- A cross rail low in a 400 V switchboard. It carries the posts of the busbars and holds the outgoing cables.
- Datum: the board's middle, the busbars' front plane and the ground.
- The board's sides face each other 778 mm either side of the middle.
- Three posts, 50 wide, stand on it at height 245, at -600, 0 and 600, from 62 to 92 behind the plane. With bars, fuse-switches and breaker they carry about 230 kg, which a shelf at their tops shares.
- Fourteen cables, up to 57 across, rise 35 before the plane, at a pitch of 100 from -650 to 650. Each one's cleat has two M8 screws 76 apart, at height 216, and bears on the plane.
- A pipe of 33.7 passes upright at -280, 81 behind the plane.
- An earth strap, 40 wide, passes upright at -710, its front 44 behind the plane.
- Indoors, damp air. 40 a year.

Posts need a level seat and cleats an upright one, so the rail is an angle, bent from 4 mm S235. The laser cuts the 28 cleat holes and all cut-outs with the blank. It is powder-coated after welding.

The upright leg lies in the busbars' plane and is 50 high. Its holes are 9 mm for the M8 screws.

The level leg is 96 deep: the posts end at 92, and the last 4 mm leave room for a weld behind them. The upright leg stiffens it over the 1556 mm between the board's sides.

Beyond 650 from the middle, the level leg is only 35 deep, so the earth strap passes 9 mm behind it. Both ends are cut alike.

The pipe's opening is a slot, open at the back. A round hole of 34 would reach 98 behind the plane, past the leg's edge.

The part in OpenSCAD (millimetres):

```openscad
// Cable rail. Its face, on y = 0, is flush with the bars and has two holes for each feeder's cleat; its top, on z = 0, carries the bar supports.

$fn = 96;

SIDES = [-1, 1];
CLEAR_M8 = 9;
WELD_PLAY = 0.3;  // the slot is so much wider than the pipe that is welded into it
SHEET = 2;
BEND = 5;  // inside radius
BOARD_W = 1560;
FEEDERS = 14;
FEEDER_PITCH = 100;
FEEDER_X = [for (k = [0 : FEEDERS - 1]) FEEDER_PITCH * (k - (FEEDERS - 1) / 2)];
BAR_Y = 130;
BUS_T = 12;
SUPPORT_X = [-600, 0, 600];
STANDOFF = 50;
STRUT = [50, 30, 3];
CABLE_RAIL_H = 50;
CABLE_RAIL_T = 4;
CABLE_RAIL_END = 35;
LV_CLEAT_HOLES = 76;
STREET_PIPE = [33.7, 2.6];
STREET_PIPE_AT = [-280, 211];

deep = BUS_T + STANDOFF + STRUT[1] + CABLE_RAIL_T;
half = BOARD_W / 2 - SHEET;
eps = 0.01;

function arc(r, centre, from, to, steps = 24) =
    [for (i = [0 : steps])
        let (a = from + (to - from) * i / steps)
        centre + r * [cos(a), sin(a)]];

// The section of the bent sheet, y to the right and z up.
module section() {
    outer = BEND + CABLE_RAIL_T;
    centre = [outer, -outer];
    polygon(concat(
        [[deep, -CABLE_RAIL_T], [deep, 0]],
        arc(outer, centre, 90, 180),
        [[0, -CABLE_RAIL_H], [CABLE_RAIL_T, -CABLE_RAIL_H]],
        arc(BEND, centre, 180, 90)
    ));
}

// A slot for the street pipe, open at the back edge.
module pipe_slot() {
    d = STREET_PIPE[0] + WELD_PLAY;
    y = STREET_PIPE_AT[1] - BAR_Y;
    translate([STREET_PIPE_AT[0], y, -CABLE_RAIL_T - eps])
        linear_extrude(CABLE_RAIL_T + 2 * eps) {
            circle(d = d);
            translate([-d / 2, 0])
                square([d, deep - y + eps]);
        }
}

// The top is narrower beyond the outer bar supports.
module end_cut() {
    x = SUPPORT_X[2] + STRUT[0];
    translate([x, CABLE_RAIL_END, -CABLE_RAIL_T - eps])
        cube([half - x + eps, deep - CABLE_RAIL_END + eps, CABLE_RAIL_T + 2 * eps]);
}

module cleat_holes() {
    for (x = FEEDER_X, side = SIDES)
        translate([x + side * LV_CLEAT_HOLES / 2, -eps, -CABLE_RAIL_H / 2 - CABLE_RAIL_T])
            rotate([-90, 0, 0])
                cylinder(d = CLEAR_M8, h = CABLE_RAIL_T + 2 * eps);
}

difference() {
    rotate([90, 0, 90])
        linear_extrude(2 * half, center = true)
            section();
    pipe_slot();
    end_cut();
    mirror([1, 0, 0]) end_cut();
    cleat_holes();
}
```
